On each rear sight of an arrow thrower, the crew sets a range mark by hand and locks it. The sight is an upright fork, 24 mm wide overall and 5 mm thick, with two prongs 8 mm apart. Its straight part is open at the top and at least 52 mm long. The mark has to slide over both prongs from above, stay level, bridge the gap with a clear edge, and hold any height while the robot drives and fires. Nothing but its own few grams loads it. A screwdriver is at hand, and there is free space all round. Five sights make five marks a year.

A closed ring round both prongs can't cock sideways or fall off, and its top edge crosses the gap as the mark. The opening is 24.2 × 5.4 mm, just enough to slide on the 24 × 5 mm fork. The ring is 8 mm high, so it stays level and still leaves most of the 52 mm for travel.

A screw from one side locks it by pressing on the edge of a prong. That side is 7.8 mm thick, with a 2.3 mm pilot hole right through, so a tapping screw cuts its own thread and no nut is needed. The opposite side is 4 mm, and the front and rear are 3.3 mm.

It is printed in PETG, lying flat. The opening then stands upright and needs no support, and the screw's push is carried along the layers.

The part in CadQuery (millimetres):

```python
"""Sight slider."""

import cadquery as cq

PILOT = 2.3
PRONG = 5


def make_sight_slider():
    slider = (
        cq.Workplane("XY", origin=(-2, -PRONG / 2, 0))
        .box(36, PRONG + 7, 8)
        .edges("|Z")
        .chamfer(1.5)
    )
    window = cq.Workplane("XY", origin=(-0.1, -PRONG / 2, 0)).box(24.2, PRONG + 0.4, 8)
    pilot = cq.Workplane("YZ", origin=(-20, -PRONG / 2, 0)).circle(PILOT / 2).extrude(8)
    return slider.cut(window).cut(pilot)


result = make_sight_slider()
```
